Returned balls, sun and grit all reach this outer cover of a ball launcher, which must lift straight off for repair; 2,000 are needed a year. From the court under the machine's centre (x right, y back, balls leaving forward), it sits on a deck at z 409 with M5 hopper screws at x ±95, y −48 and x ±83, y 132, and on M4 threads in chassis lips whose outer faces lie at x ±150, y 30, z 72 and x 0, y −185, z 75. It has to clear a 216 mm feed disc at y 36, tow wheels outside x ±116 and behind y 140, and a handle behind y 180; balls leave in the plane x −62 at 5 to 60°, on a line 52 mm above a tilt axis at y −120, z 200, and at 60° a 50 mm wide launch wheel comes forward to y −171 at z 142. A separate rear frame closes the back: its wall stands at y 176 at z 55 and leans 2.6° forward, and its flanges reach forward inside the shell's rear edges.

A skin this large at 2,000 a year suits vacuum forming, which needs only a plug. ABS is tough and forms well, but a 5 mm sheet thins to less than the 3 mm drawn: in a 510 × 580 mm clamp frame 0.30 m² of it stretches to about 0.67 m², which leaves 2.2 mm on average. Its resistance to hard hits is to be tested on formed shells; a mean of 3 mm would take a 7 mm sheet. Bare ABS also turns brittle in the sun, so the outer 0.5 mm of the sheet is UV-stable ASA, of which about 0.2 mm is left on average after forming. The sides lean 2° or more, and the steps round the tow wheels about 1°, so that the shell leaves the plug, and a crease sweeping round the body stiffens the flat areas.

The back is open at y 160, so the shell lifts past the handle, and its rear corners step in round the tow wheels. A 222 mm hole in the top passes the feed disc with 3 mm all round.

The exit slot is 100 × 272 mm, from z 109 to 381. At 60° the largest ball's upper edge reaches the skin at about z 371, 10 mm under the slot's upper edge. The slot's lower part is there for the wheel, which at that angle comes level with the skin and would rub it. In an open slot the spinning wheel would lie bare to a hand there, and its front runs down and would draw fingers in behind the slot's lower edge. So the designer of the sheet parts is asked for a fixed guard of 1.5 mm painted steel over the slot from z 109 to 205, 16 mm below the balls, which pass above z 221. It leans with the skin, its back at y −183 at z 142, 12 mm in front of the wheel, and its sides and lower edge reach back to the skin. Four M4 screws with wide washers and lock nuts hold it, through holes in the shell at x −126 and −8, z 97 and 150, and it lifts off with the shell; the machine must not run without it. Through the balls' opening a hand can still reach over the guard and be drawn down between it and the wheel, so a warning label stuck on beside the slot says to switch off and wait until both wheels stand still before reaching in. Seven screws hold the shell, four of them shared with the hopper.

CAD program (CadQuery, mm):

```python
"""Body shell."""

import math
import cadquery as cq

DISC_Y = 36
WALL, EDGE = 3, 6  # ABS skin with ASA on its outside; rounding where shell and hopper meet
HEM_Z = 55
SEAM_Z = 412
REAR_Y, REAR_DRAFT = 176, 2.6  # the frame's flat rear wall at the hem
SHELL_REAR_Y, PLUG_REAR = 160, 14  # the shell is open at the back, and lifts off past handle and wheels; its forming plug goes on behind the frame
REAR_RADII = (12, 6, 8)  # the step that makes room for the transport wheels


class Row:
    """A level outline: half width, front, its radius, corner radius, rear step."""

    def __init__(self, z, half, front, bow, corner, shoulder, bay):
        self.z, self.half, self.front, self.bow = z, half, front, bow
        self.corner, self.shoulder, self.bay = corner, shoulder, bay


SKIRT = [Row(HEM_Z, 154, -190, 330, 40, 138, 112), Row(405, 138, -160, 330, 40, 131, 104)]
CHEST = [Row(200, 142, -169, 310, 52, 132, 108), Row(350, 136, -135, 310, 52, 129, 104), Row(404, 134, -109, 310, 52, 128, 103)]
SKIRT_CREASE = [(-180, 168), (-120, 218), (-30, 283), (60, 353), (126, 385)]
CHEST_CREASE = [(-165, 209), (-110, 245), (-30, 294), (60, 365), (126, 393)]
SLOT_X, SLOT_Z, SLOT_W, SLOT_H, SLOT_R = -67, 245, 100, 272, 30
GUARD_SCREW_X, GUARD_SCREW_Z = 59, (97, 150)  # for the fixed guard over the slot's lower part: so far to each side of the slot's middle, and at these heights
HEM_SCREW_Z, HEM_SCREW_Y, NOSE_SCREW_Z, HEM_WASHER = 72, 30, 75, (4.3, 12, 1)
DISC_OPENING = 222  # in shell and hopper, which lift off over the feed disc
THIN = 1.5
HEM_TAB = 20


def tan(degrees):
    return math.tan(math.radians(degrees))


def polar(r, degrees, centre=(0, 0)):
    return centre[0] + r * math.cos(math.radians(degrees)), centre[1] + r * math.sin(math.radians(degrees))


def blend(knots, at):
    """The smooth curve through knots (place, value)."""
    return sum(value * math.prod((at - other) / (place - other) for other, _ in knots if other != place) for place, value in knots)


def seat(at, out, lift=0):
    """A plane whose normal points out of the work, lifted so far off it."""
    return cq.Plane(cq.Vector(at) + out * lift, normal=out)


def rear_y(z, out=0):
    """The frame's rear wall at a height, or a plane that lies so far outside it."""
    return REAR_Y - (z - HEM_Z) * tan(REAR_DRAFT) + out / math.cos(math.radians(REAR_DRAFT))


def skirt(z, size):
    return blend([(row.z, {"half": row.half, "front": row.front}[size]) for row in SKIRT], z)


def on_front(x, z, lift=0):
    """A seat on the skirt's bowed front; its normal points out of the skin."""
    bow = SKIRT[0].bow
    angle = math.degrees(math.asin(x / bow))
    out = cq.Vector(*polar(-FRONT_OUT.y, angle - 90), FRONT_OUT.z)
    return seat((*polar(bow, angle - 90, (0, skirt(z, "front") + bow)), z), out, lift)


X, Y, Z = cq.Vector(1, 0, 0), cq.Vector(0, 1, 0), cq.Vector(0, 0, 1)
SIDE_UP = {side: cq.Vector(side * (SKIRT[1].half - SKIRT[0].half), 0, SKIRT[1].z - HEM_Z).normalized() for side in (-1, 1)}
SIDE_OUT = {side: Y.cross(up) * side for side, up in SIDE_UP.items()}
FRONT_UP = cq.Vector(0, SKIRT[1].front - SKIRT[0].front, SKIRT[1].z - HEM_Z).normalized()
FRONT_OUT = X.cross(FRONT_UP)
TAB_SAG = (HEM_TAB / 2) ** 2 / (2 * SKIRT[0].bow)  # a flat tab behind the bowed front
HEM_GRIP = HEM_WASHER[2] + WALL + THIN
# screws: diameter, grip, seats
HEM_SCREWS = (4, HEM_GRIP, [seat((side * skirt(HEM_SCREW_Z, "half"), HEM_SCREW_Y, HEM_SCREW_Z), SIDE_OUT[side], HEM_WASHER[2]) for side in (-1, 1)])
NOSE_SCREWS = (4, HEM_GRIP + TAB_SAG, [seat((0, skirt(NOSE_SCREW_Z, "front"), NOSE_SCREW_Z), FRONT_OUT, HEM_WASHER[2])])
GUARD_SCREWS = (4, THIN + WALL + HEM_WASHER[2], [on_front(SLOT_X + side * GUARD_SCREW_X, z, THIN) for side in (-1, 1) for z in GUARD_SCREW_Z])  # washers and lock nuts inside
HOPPER_HOLES = [(side * x, y) for x, y in ((95, -48), (83, 132)) for side in (-1, 1)]
HOPPER_SCREWS = (5, 3 * WALL + THIN, [seat((*hole, SEAM_Z + 2 * WALL), Z) for hole in HOPPER_HOLES])
CLEARANCE = {3: 3.4, 4: 4.5, 5: 5.5, 6: 6.6, 8: 8.5, 10: 10.5}


def bore(at, d, depth=0, reach=10):
    """A cutter for what lies within reach of a place so deep below a seat."""
    return cq.Workplane(at).workplane(offset=-depth).circle(d / 2).extrude(reach, both=True)


def plan(row, back, inset=0):
    """A level outline as runs of points, each run an arc or a line, from the bowed front round to the right."""
    half, front, bow, corner = row.half - inset, row.front + inset, row.bow - inset, row.corner - inset
    shoulder, bay, back = row.shoulder - inset, row.bay - inset, back - inset
    outer, hollow, last = REAR_RADII[0] - inset, REAR_RADII[1] + inset, REAR_RADII[2] - inset
    swing = math.degrees(math.asin((half - corner) / (bow - corner)))
    arc = lambda centre, r, a, b: [cq.Vector(*polar(r, a + (b - a) * k / 6, centre)) for k in range(7)]
    line = lambda a, b: [a + (b - a) * (k / 6) for k in range(7)]
    arcs = [arc(polar(bow - corner, swing - 90, (0, front + bow)), corner, swing - 90, 0), arc((half - outer, shoulder - outer), outer, 0, 90),
            arc((bay + hollow, shoulder + hollow), hollow, 270, 180), arc((bay - last, back - last), last, 0, 90)]
    right = [run for a, b in zip(arcs, arcs[1:]) for run in (a, line(a[-1], b[0]))] + arcs[-1:]
    left = [[cq.Vector(-p.x, p.y) for p in run[::-1]] for run in right[::-1]]
    return [arc((0, front + bow), bow, -90 - swing, swing - 90), *right, line(right[-1][-1], left[0][0]), *left]


def ring(rows, back, height, inset=0):
    """Where the wall through rows reaches a height: a number, or a function of y."""
    plans = [[(p.x, p.y) for run in plan(row, back(row.z), inset) for p in run[:-1]] for row in rows]
    points = []
    for column in zip(*plans):
        z = rows[0].z
        for _ in range(12):
            x, y = (blend([(row.z, p[axis]) for row, p in zip(rows, column)], z) for axis in (0, 1))
            z = height(y) if callable(height) else height
        points.append(cq.Vector(x, y, z))
    return points


def crease(knots, top=0, share=0):
    """The height of a crease, or of a line that lies a share of the way from it to top."""
    return lambda y: blend(knots, min(y, knots[-1][0])) * (1 - share) + top * share


def rolled_edge(wall, corner, flat):
    """Rings that round the corner between a wall and a level face."""
    return [[a * (1 - t) ** 2 + b * (2 * t * (1 - t)) + c * (t * t) for a, b, c in zip(wall, corner, flat)] for t in (0, 0.25, 0.5, 0.75, 1)]


def skin(bands, wall=0):
    """The solid inside bands of rings, from the open end to the closed one; with wall, the room inside that skin."""
    rings = [bands[0][0]] + [points for band in bands for points in band[1:]]
    way = math.copysign(1, rings[-1][0].z - rings[0][0].z)
    if wall:
        inner = []
        for k, points in enumerate(rings):
            inner.append([])
            for i, p in enumerate(points):
                along = (points[(i + 1) % len(points)] - p).normalized() + (p - points[i - 1]).normalized()
                before, after = ((along.cross(rings[j + 1][i] - rings[j][i]) * way).normalized() if j + 1 < len(rings) else Z * way for j in (max(k - 1, 0), k))
                move = (before + after) * (1 / (1 + before.dot(after))) if k else cq.Vector(after.x, after.y) * (1 / (1 - after.z ** 2))
                inner[-1].append(p - move * wall)
        rings = inner
    wires = [
        cq.Wire.assembleEdges([cq.Edge.makeSpline((points * 2)[i:i + 7], parameters=list(range(7))) for i in range(0, len(points), 6)])
        for points in rings
    ]
    faces, k = [cq.Face.makeFromWires(wires[0]), cq.Face.makeFromWires(wires[-1])], 0
    for band in bands:
        loft = cq.Solid.makeLoft(wires[k:k + len(band)], len(band) == 2)
        faces += [face for face in loft.Faces() if len(face.Edges()) == 4]  # the walls, without the loft's end caps
        k += len(band) - 1
    return cq.Workplane(obj=cq.Solid.makeSolid(cq.Shell.makeShell(faces)))


def shell_skin(wall=0, past=0):
    back = lambda z: rear_y(z, PLUG_REAR)
    low, high = ring(SKIRT, back, crease(SKIRT_CREASE)), SEAM_Z - EDGE
    chest = [ring(CHEST, back, crease(CHEST_CREASE, high, share / 3)) for share in range(4)]
    edge = rolled_edge(chest[-1], ring(CHEST, back, SEAM_Z), ring(CHEST, back, SEAM_Z, EDGE))
    return skin([[ring(SKIRT, back, HEM_Z - past), low], [low, chest[0]], chest, edge], wall)


def exit_slot():
    return (
        cq.Workplane("XZ", origin=(0, SHELL_REAR_Y - 200, 0))
        .center(SLOT_X, SLOT_Z)
        .rect(SLOT_W, SLOT_H)
        .extrude(200)
        .edges("|Y")
        .fillet(SLOT_R)
    )


SHELL_SCREWS = (HEM_SCREWS, NOSE_SCREWS, HOPPER_SCREWS, GUARD_SCREWS)

behind = cq.Workplane("XZ", origin=(0, SHELL_REAR_Y, 0)).rect(1000, 1000).extrude(-100)

shell = (
    shell_skin()
    .cut(shell_skin(WALL, 5))
    .cut(behind)
    .cut(exit_slot())
    .cut(bore(seat((0, DISC_Y, SEAM_Z), Z), DISC_OPENING))
)
for d, grip, seats in SHELL_SCREWS:
    for at in seats:
        shell = shell.cut(bore(at, CLEARANCE[d], grip / 2, grip / 2 + 1))

result = shell
```
